A walking robot steers by swinging a cradle under its spine. This part hangs the cradle's front end; 20 a year. Measure z up from the floor and y from the middle plane.

The pivot is a brass bush, 2.0 mm in diameter and 2.0 mm long, lying lengthwise at y 0, z 21.5. Below, two lengthwise steel rails of 1.0 mm lie at y ±10.5, z 5.5. Two spine plates stand in between, at y ±2.6 to ±3.4 and from z 19.9 to 23.2; go round them, with room for a swing of 3.5° each way. A steering arm is soldered lengthwise to the front of each side at y ±9.48, between z 13 and 20, so keep those stretches upright.

The legs push the rails fore and aft with up to 4 N in walking, and with about 10 N when caught feet stall the motor. A rear support shares the push aft, but not the push forward. Bush and rails are soldered in. The plate that carries the legs lies on the rails, from z 6.0 to 6.8, and is soldered to the inside of each upright, so keep the uprights straight there too.

The part must reach from between the spine plates, over them and down to both rails. One bent wire does that without a joint: 1.0 mm spring steel, copper-plated so that it takes solder.

In the middle it forms a U under the pivot bush, bent to an inner radius of 1.02 mm so that the bush lies close for soldering. Both arms rise between the plates, cross over them at z 24.9 with 1.2 mm to spare, and drop as straight uprights at y ±9.48. Each ends in an open hook round the underside of its rail, with an inner radius of 0.52 mm.

Pushed forward at the motor's stall, it takes the whole 10 N alone, and each upright carries 5 N on a lever of about 19 mm. That is 95 N mm, or 970 MPa in a 1 mm wire, about half the tensile strength of spring wire that thin. In walking, 4 N makes 390 MPa at most, which spring steel takes easily.

The model, in CadQuery:

```python
"""Front hanger."""

import cadquery as cq

WIRE_D = 1.0  # rods, rails, pins, posts and copper-plated stays
BEND_R = 1.5
PIVOT_Z, FRONT_PIVOT_X, PIVOT_BUSH_D = 21.5, -18.0, 2.0
RAIL_Y = 10.5
RAIL_Z = 5.5
HOOK_R, HOOK_TIP = WIRE_D + 0.02, 0.8
HANGER_Y, PORTAL_Z = RAIL_Y - HOOK_R, 24.9
SADDLE_R = (PIVOT_BUSH_D + WIRE_D) / 2 + 0.02

tip_y, tip_z = RAIL_Y + HOOK_R, RAIL_Z + HOOK_TIP
bend_z = PORTAL_Z - BEND_R

path = (
    cq.Workplane("YZ", origin=(FRONT_PIVOT_X, 0, 0))
    # The hook round a low rail, from its tip to the foot of the upright
    .moveTo(-tip_y, tip_z)
    .lineTo(-tip_y, RAIL_Z)
    .threePointArc((-RAIL_Y, RAIL_Z - HOOK_R), (-HANGER_Y, RAIL_Z))
    .lineTo(-HANGER_Y, bend_z)
    .tangentArcPoint((-HANGER_Y + BEND_R, PORTAL_Z), relative=False)
    .lineTo(-SADDLE_R - BEND_R, PORTAL_Z)
    .tangentArcPoint((-SADDLE_R, bend_z), relative=False)
    .lineTo(-SADDLE_R, PIVOT_Z)
    .threePointArc((0, PIVOT_Z - SADDLE_R), (SADDLE_R, PIVOT_Z))
    .lineTo(SADDLE_R, bend_z)
    .tangentArcPoint((SADDLE_R + BEND_R, PORTAL_Z), relative=False)
    .lineTo(HANGER_Y - BEND_R, PORTAL_Z)
    .tangentArcPoint((HANGER_Y, bend_z), relative=False)
    .lineTo(HANGER_Y, RAIL_Z)
    .threePointArc((RAIL_Y, RAIL_Z - HOOK_R), (tip_y, RAIL_Z))
    .lineTo(tip_y, tip_z)
)

result = (
    cq.Workplane("XY", origin=(FRONT_PIVOT_X, -tip_y, tip_z))
    .circle(WIRE_D / 2)
    .sweep(path)
)
```
